Please design the tail of our boat's ducted thruster. It closes the flow behind the propeller's hub and finishes the duct, and it must come off so that the propeller can be pulled out aft.

Datum is the duct's flat aft face: 78 mm bore, 93 mm outside. It has M3 threads left and right, 44 mm from the axis. At 42.75 mm there's a round 3.4 mm hole at the top and a radial slot 3.4 × 4.4 at the bottom, both 4 mm deep. The duct is sintered, so expect some scatter.

The propeller is 76 mm across with a 40 mm hub that ends 3 mm aft of the datum. Two screw heads, 10 mm off its axis, stand 1.7 mm proud of that. The jet leaves at about 2.6 m/s. Stay within 107 mm aft of the datum. Four a year, always flooded.

Ring, vanes and cone are one piece in sintered PA12: powder holds up the hollow cone, and two screws release everything.

The ring continues the duct for 12 mm and opens from the 78 mm bore to 87 at the lip. Four vanes, 2.4 mm thick, carry the cone. They stand at 45 degrees, clear of the screws and pegs. The cone matches the 40 mm hub and starts 4.5 mm aft of the datum, 1.5 behind the hub. Its front is an open cup, 35 mm inside, which takes in the proud screw heads. It tapers to a round tip 41 mm aft of the datum, with 2.5 mm walls that thin to about 2.3 along the taper, and a 4 mm hole so that it fills and drains.

Two 3 mm pegs locate it: the upper in the round hole, the lower in the slot, which only stops rotation. The screw holes are 3.8 mm, so the screws don't fight the pegs.

The part in CadQuery (millimetres):

```python
"""Tail cone. The cone stands on four vanes in the nozzle's trailing ring.

Z runs aft along the shaft from the duct's mouth, and y up; the datum, the duct's flat aft face, is at z = 33 (split_z)."""

import cadquery as cq

nozzle_l = 45
nozzle_bore = 78
nozzle_d = 93
pod_d, pod_wall = 40, 2.5
split_z, tail_screw_r, tail_seat, tail_peg_d = 33, 44, 6, 3  # the nozzle's tail comes off with two screws, and the propeller after it
tail_screws, tail_pegs = [(way * tail_screw_r, 0) for way in (-1, 1)], [(0, way * (nozzle_bore + nozzle_d) / 4) for way in (-1, 1)]
tail_clear = 3.8
arms = range(45, 360, 90)
flush_d = 4
cup_front, tail_z, tail_l = 37.5, 46, 28


def disc(d, z0, z1, at=((0, 0),)):
    return cq.Workplane("XY", origin=(0, 0, z0)).pushPoints(at).circle(d / 2).extrude(z1 - z0)


def bullet(r, z, length):
    """A cone with a curved side and a round tip, from z over length."""
    return (
        cq.Workplane("XZ")
        .moveTo(r, z)
        .bezier([(r, z + 0.5 * length), (0.3 * r, z + length), (0, z + length)], includeCurrent=True)
        .lineTo(0, z)
        .close()
        .revolve(360, (0, 0, 0), (0, 1, 0))
    )


inner, outer = nozzle_bore / 2, nozzle_d / 2
cone = (
    cq.Workplane("XZ")
    .moveTo(inner, split_z)
    .lineTo(outer, split_z)
    .lineTo(outer, nozzle_l - 1.5)
    .lineTo(outer - 1.5, nozzle_l)
    .lineTo(outer - 3, nozzle_l)
    .radiusArc((inner, split_z), -18)
    .close()
    .revolve(360, (0, 0, 0), (0, 1, 0))
)

vane = (
    cq.Workplane("YZ", origin=(pod_d / 2 - 1, 0, (nozzle_l + cup_front - 1) / 2))
    .rect(2.4, nozzle_l - cup_front - 1)
    .extrude(outer - 2 - (pod_d / 2 - 1))
    .edges("|X")
    .fillet(1)
)
for angle in arms:
    cone = cone.union(vane.rotate((0, 0, 0), (0, 0, 1), angle))

cone = (
    cone.union(disc(pod_d, cup_front, tail_z))
    .union(bullet(pod_d / 2, tail_z, tail_l))
    .cut(disc(pod_d - 2 * pod_wall, cup_front, tail_z))
    .cut(bullet(pod_d / 2 - pod_wall, tail_z, tail_l - pod_wall))
    .cut(disc(flush_d, tail_z, tail_z + tail_l))
    .union(disc(9, split_z, split_z + tail_seat, tail_screws))
    .cut(disc(tail_clear, split_z, split_z + tail_seat, tail_screws))
    .cut(disc(9, split_z + tail_seat, nozzle_l, tail_screws))
    .union(disc(tail_peg_d, split_z - 3, split_z, tail_pegs))
    .faces("<Z")
    .edges()
    .chamfer(0.5)
)

result = cone
```
